Body of a robot joint; 600 a year, in a dusty studio. Heights run along the joint's axis from its output face.

- Gear: 142 mm across, entering from the output end, seated at 58, with twelve M5 on a 132 circle reaching 9 mm in. A 118 × 1.5 O-ring lies inside them.
- Shaft seal: 37 across, 54.3 to 58.3. Ball bearing: 42 × 7, from 59, on a wave washer that takes up 0.7 mm below it.
- Stator: 100 across, 28 long, from 72. Its windings overhang 6 mm.
- Bearing carrier: centred in the stator's 100 mm seat, resting at 108, six M3 on a 131 circle.
- Circuit board at 131, plugged by hand from the cap end.
- Next link: square to the axis at 89.3, meeting a shoulder 86 mm out. It has a 132 bore, fourteen radial M4 5.2 mm from the shoulder, and a 4 mm dowel at radius 62.5.
- A rubber band seals the output end; a cap with a foam gasket closes the other.
- Worst torque: 606 N m.

This is a hollow T with accurate seats inside. At 600 a year I choose sand-cast A356 round one core, then mill the seats. Die casting tools would not pay, and solid stock would mostly become chips.

The barrel is 150 mm outside, with 5.5 mm cast walls and 4 mm where it is bored, but only 2 mm between the gear's bore and the hollow port. Behind the gear's seat a solid ring reaches to 74, so the M5 holes end in metal. The stator sits in a pot on six ribs, 8 mm wide, which also take the carrier's M3 threads.

The port ends in a spigot with a 7 mm wall. At 606 N m it bends with about 9 MPa through its screw holes.

A square-cut rim would have to clear the neck's top at 163 and bury the board 30 mm deep. I slant the rim by 17 deg, so opposite the port it lies below the board and hands reach the plugs. A lip 0.8 mm high locates the gasket. The output end has a groove for the band's bead, which leaves 2 mm of wall there.

The model, in CadQuery:

```python
"""Large housing."""

import math
import cadquery as cq

PITCH = {2: 0.4, 3: 0.5, 4: 0.7, 5: 0.8, 6: 1, 8: 1.25, 9.5: 25.4 / 16, 16: 2}
SPIGOT_PLAY = 0.09
CAST_WALL, BORED_WALL, STOCK, CROTCH = 5.5, 4, 2, 8
SPIGOT_LEAD = 0.8
SLIDE_T = 1.5
BAND_T = 1.5
BAND_PROUD = 0.3
BAND_LIP, BAND_BEAD_W, BAND_BEAD_H = 1, 1.5, 0.8  # the band's bead lies in a groove of the housing, behind a lip
BRIM_CORD = 1.5
BRIM_RECESS = 1.1
BEARING_W = 7
SEAL_W = 4
LIP = 1.5
RIB_W = 8
POT_WALL = 3.8
PRELOAD_H = 0.7
HUB_WALL, COIL_INSET, COIL_ROOM = 2.5, 3, 1.5  # cast wall under the front bearing's seat; end windings from the core's edges, and the milled room beside them
RIM_LIP_W, RIM_LIP_H = 1, 0.8  # locates the gasket

# Z runs along the axis from the output face to the cap, +X out of the side port
r, neck_r, port_z, port_x = 75, 74, 89.3, 86  # barrel and side port
crown_z, slant = 173, 17  # cap
spigot_r, spigot_wall, spigot_h, skirt_h, dowel_d = 66, 7, 9, 10.3, 4  # coupling
ring_m, ring_n, ring_z = 4, 14, 5.2  # its ring of screws
gear_d, race_r, race_z, seat_z = 142, 57, 32, 58  # strain wave gear
gear_m, fix_r, fix_n, fix_len = 5, 66, 12, 35
brim_o_ring = 118
axle_d, bearing_d, seal_d = 30, 42, 37  # axle
stator_d, stator_bore, core_z = 100, 62, 72  # motor
pocket_z, pot_z = 74, 108
post_r, post_angles = 65.5, (30, 90, 150, 210, 270, 330)

mouth_z = skirt_h + 0.6
band_z = mouth_z + BAND_LIP + BAND_BEAD_W
rebate_r = r + BAND_PROUD - BAND_T
skirt_r = rebate_r - SLIDE_T
gear_r, bored_r = gear_d / 2, r - BORED_WALL
web_r = gear_r - 0.6
web_fillet = round(skirt_r - web_r - 0.4, 1)
recess_r = brim_o_ring / 2 + BRIM_CORD
neck_bore_r = spigot_r - spigot_wall
dowel_r = spigot_r - spigot_wall / 2
bearing_z = seat_z + 1
preload_z = bearing_z - PRELOAD_H
seal_z = preload_z - SEAL_W
boss_z, boss_top = seal_z - LIP, bearing_z + BEARING_W
bulkhead_z, bulkhead_top = seat_z + 2, seat_z + 6
coil_room_bore, coil_room_d = stator_bore + 2 * (COIL_INSET - COIL_ROOM), stator_d - 2 * (COIL_INSET - COIL_ROOM)
rim_z = port_z + neck_r + 1.5 - r * math.tan(math.radians(slant))
fix_deep = fix_len - (seat_z - race_z)


def broken(corners):
    """An outline whose corners (r, z, c) are cut back by c."""
    out = []
    for before, corner, after in zip(corners[-1:] + corners[:-1], corners, corners[1:] + corners[:1]):
        if len(corner) == 2:
            out.append(corner)
            continue
        for other in (before, after):
            part = corner[2] / math.dist(corner[:2], other[:2])
            out.append(tuple(c + (o - c) * part for c, o in zip(corner[:2], other)))
    return out


def turned(corners):
    """A half section, revolved about Z."""
    return cq.Workplane("XZ").polyline(broken(corners)).close().revolve(360, (0, 0, 0), (0, 1, 0))


def cylinder(radius, z0, z1):
    return cq.Workplane("XY", origin=(0, 0, z0)).circle(radius).extrude(z1 - z0)


def point(d):
    return d / 2 / math.tan(math.radians(59))


def tapped(m, screwed):
    """A blind tapped hole, down from the origin."""
    thread = math.ceil(2 * (screwed + 1.5 * PITCH[m])) / 2
    deep, core = thread + math.ceil(4 * PITCH[m]) / 2, m - PITCH[m]
    return turned([(0, 1), (m / 2, 1), (m / 2, -thread), (core / 2, -thread), (core / 2, -deep), (0, -deep - point(core))])


def reamed(d, deep):
    """A blind reamed hole, down from the origin."""
    core = d - 0.2
    return turned([(0, 1), (d / 2, 1), (d / 2, -deep), (core / 2, -deep), (core / 2, -deep - 0.5), (0, -deep - 0.5 - point(core))])


def placed(tool, places):
    """The tool at each point of a workplane."""
    return places.eachpoint(lambda loc: tool.val().moved(loc), True)


def port(lift=0.0):
    """The shoulder of the side port, Z outward."""
    return cq.Workplane(cq.Plane(origin=(port_x + lift, 0, port_z), xDir=(0, 0, 1), normal=(1, 0, 0)))


def rim():
    """The slanted face between housing and cap."""
    c, s = math.cos(math.radians(slant)), math.sin(math.radians(slant))
    return cq.Workplane(cq.Plane(origin=(0, 0, rim_z), xDir=(c, 0, s), normal=(-s, 0, c)))


def oval(plane, across):
    """Four arcs that follow a round barrel's slanted cut."""
    a, b = across / math.cos(math.radians(slant)), across
    small = (a * a + b * b - (a - b) * math.hypot(a, b)) / (2 * a)
    large = (a * a + b * b + (a - b) * math.hypot(a, b)) / (2 * b)
    angle = math.atan2(large - b, a - small)
    x, y = small * math.cos(angle) + a - small, small * math.sin(angle)
    return (
        plane.moveTo(x, -y)
        .threePointArc((a, 0), (x, y))
        .threePointArc((0, b), (-x, y))
        .threePointArc((-a, 0), (-x, -y))
        .threePointArc((0, -b), (x, -y))
        .close()
    )


def tee():
    """Barrel and neck with their blended crotch, before the ends are cut."""
    length = 2 * r + 80
    # The barrel's seam lies opposite the neck
    barrel = cq.Workplane(cq.Plane(origin=(0, 0, port_z - length / 2), xDir=(-1, 0, 0), normal=(0, 0, 1))).circle(r).extrude(length)
    neck = cq.Workplane("YZ", origin=(0, 0, port_z)).circle(neck_r).extrude(port_x + 30)
    return barrel.union(neck).edges().filter(lambda e: e.geomType() not in ("LINE", "CIRCLE")).fillet(CROTCH)


def ribs(inner, outer, z, width=RIB_W):
    return (
        cq.Workplane("XY", origin=(0, 0, z))
        .polarArray((inner + outer) / 2, post_angles[0], 360, len(post_angles))
        .slot2D(outer - inner, width)
    )


def pockets():
    """The cored pockets between the motor pot's ribs."""
    height = pot_z + STOCK + 1 - pocket_z
    start = math.radians(post_angles[0])  # the circles' seams lie in a rib
    return (
        cq.Workplane(cq.Plane(origin=(0, 0, pocket_z), xDir=(math.cos(start), math.sin(start), 0), normal=(0, 0, 1)))
        .circle(r - CAST_WALL)
        .circle(stator_d / 2 + POT_WALL)
        .extrude(height)
        .cut(ribs(stator_d / 2 - 5, r + 5, pocket_z).extrude(height))
        .edges("|Z")
        .fillet(2.4)
        .faces("<Z")
        .edges()
        .fillet(2)
    )


def housing_room():
    """The cored inside with its prints: gear chamber, bulkhead, motor pot on ribs, and neck."""
    wall_r, pot_r, top = r - CAST_WALL, coil_room_d / 2 - STOCK, pot_z + STOCK
    hub_r, web = bearing_d / 2 + HUB_WALL, bulkhead_z
    corners = [(0, -40), (gear_r - STOCK, -40), (gear_r - STOCK, seat_z - STOCK), (race_r, seat_z - STOCK), (race_r - 1, web), (hub_r, web), (hub_r, boss_z),
               (axle_d / 2 - 1, boss_z), (axle_d / 2 - 1, boss_top), (pot_r, boss_top), (pot_r, top + 1), (0, top + 1)]
    profile = cq.Sketch().polygon([*corners, corners[0]])
    for k in (2, 4, 5, 9):
        profile = profile.reset().vertices(cq.selectors.NearestToPointSelector((*corners[k], 0))).fillet(2)
    profile = profile.reset()
    return (
        cq.Workplane("YZ", origin=(0, 0, port_z))
        .circle(neck_bore_r)
        .extrude(port_x + 50)
        .cut(cylinder(r - 2, 0, pocket_z + 3))
        .cut(cylinder(stator_d / 2 + POT_WALL + 0.5, 0, top))
        .cut(ribs(pot_r, r + 1, top, RIB_W + 1).extrude(pocket_z - top))
        .union(pockets())
        .union(cylinder(wall_r - 0.3, top, crown_z + 40))
        .union(cq.Workplane("XZ").placeSketch(profile).revolve(360, (0, 0, 0), (0, 1, 0)))
    )


def port_cut():
    """What is cut from the neck to leave shoulder and spigot."""
    tip_r = spigot_r - SPIGOT_PLAY / 2
    return turned([(0, spigot_h), (tip_r, spigot_h, SPIGOT_LEAD), (tip_r, 0), (r + 20, 0), (r + 20, 60), (0, 60)])


def gasket_seat():
    """What is cut from the rim round its lip."""
    return oval(oval(rim(), r + 15), bored_r + RIM_LIP_W).extrude(2 * RIM_LIP_H)


def housing():
    bead_r, bead_z = rebate_r - BAND_BEAD_H, band_z - BAND_BEAD_W
    body = (
        tee()
        .cut(rim().workplane(offset=RIM_LIP_H).rect(4 * r, 4 * r).extrude(2 * r))
        .cut(gasket_seat())
        .cut(housing_room())
    )
    # Output end: groove and lip for the band, and the gear's seat with the recess for its O-ring
    body = body.cut(turned([(0, -60), (r + 40, -60), (r + 40, band_z), (bead_r, band_z), (bead_r, bead_z), (rebate_r, bead_z), (rebate_r, mouth_z),
                            (gear_r, mouth_z, web_fillet / 2), (gear_r, seat_z), (recess_r, seat_z), (recess_r, seat_z + BRIM_RECESS),
                            (race_r - 3, seat_z + BRIM_RECESS), (race_r - 3, boss_z - 1), (0, boss_z - 1)]))
    # Cap end, in line: seats of seal, bearing and stator, and the carrier's ledge
    body = body.cut(turned([(0, boss_z - 1), (axle_d / 2 + 1, boss_z - 1), (axle_d / 2 + 1, seal_z), (seal_d / 2, seal_z), (seal_d / 2, preload_z),
                            (bearing_d / 2, preload_z), (bearing_d / 2, boss_top - 0.4), (bearing_d / 2 + 1.4, boss_top + 1), (bearing_d / 2 + 1.4, core_z),
                            (stator_d / 2, core_z), (stator_d / 2, pot_z, 0.4), (bored_r, pot_z), (bored_r, crown_z), (0, crown_z)]))
    coil_room = cq.Workplane("XY", origin=(0, 0, bulkhead_top)).circle(coil_room_d / 2).circle(coil_room_bore / 2).extrude(core_z - bulkhead_top)
    body = body.cut(coil_room)  # milled, so that no cast face comes near the end windings

    # The spigot with its tapped holes and dowel hole
    screw_hole = cq.Workplane("YZ").circle(ring_m / 2).extrude(-(spigot_wall + 3))
    body = (
        body.cut(placed(port_cut(), port()))
        .cut(placed(screw_hole, port(ring_z).polarArray(spigot_r + 1, 180 / ring_n, 360, ring_n)))
        .cut(placed(reamed(dowel_d + 0.05, 5), port(spigot_h).pushPoints([(dowel_r, 0)])))
    )

    seat = cq.Workplane(cq.Plane(origin=(0, 0, seat_z), xDir=(1, 0, 0), normal=(0, 0, -1)))
    ledge = cq.Workplane("XY", origin=(0, 0, pot_z))
    return (
        body.cut(placed(tapped(gear_m, fix_deep), seat.polarArray(fix_r, 180 / fix_n, 360, fix_n)))
        .cut(placed(tapped(3, 6), ledge.polarArray(post_r, post_angles[0], 360, len(post_angles))))
    )


result = housing()
```
